Two hinges of a toy crane's boom join flat cross plates to upright side boards. A flat tab can't turn in a round hole by itself; this part lets it.

- The tab is 12 mm wide and 3 mm thick, centred on the hinge axis.
- The hole in the side board is 18.5 mm in diameter, and the board is 3 mm thick.
- Along the axis there is 3.45 mm between the cross plate's shoulder and the next piece outward.
- The hinge swings through up to 66°, slowly and by hand.
- Each hinge has two of these parts and carries up to 30 N, so 15 N apiece.
- It must turn with the tab and still run if damp has swollen it slightly.
- It is pushed on by a child and comes off again.

The kit takes four, which makes 40,000 a year.

A round bush with a flat slot does this, and at this load it can be the same cheap board as its neighbours. I laser-cut it from 3 mm MDF, which matches the side board and leaves 0.45 mm of end play in the 3.45 mm space.

The diameter is 18 mm. In an 18.5 mm hole that is 0.5 mm of play, enough to keep it turning when the board swells, though it adds some slack to the boom.

The slot is 12.15 x 3.15 mm, a close push fit on the tab, so the sliding happens at the rim and not at the tab's corners. From the slot's corners to the rim 2.7 mm of board is left.

With 15 N on a projected area of 18 x 3 mm the pressure is 0.28 N/mm², so bare board will do without a metal or plastic bush.

CAD program (CadQuery, mm):

```python
"""Bearing disc."""

import cadquery as cq

SHEET = 3
FIT = 0.15  # play of a tab in its slot; a stack of boards gets it once for each
SLOT = SHEET + FIT
DISC_D = 18
DISC_TAB_W = 12

result = (
    cq.Workplane("XY")
    .circle(DISC_D / 2)
    .rect(DISC_TAB_W + FIT, SLOT)
    .extrude(SHEET / 2, both=True)
)
```
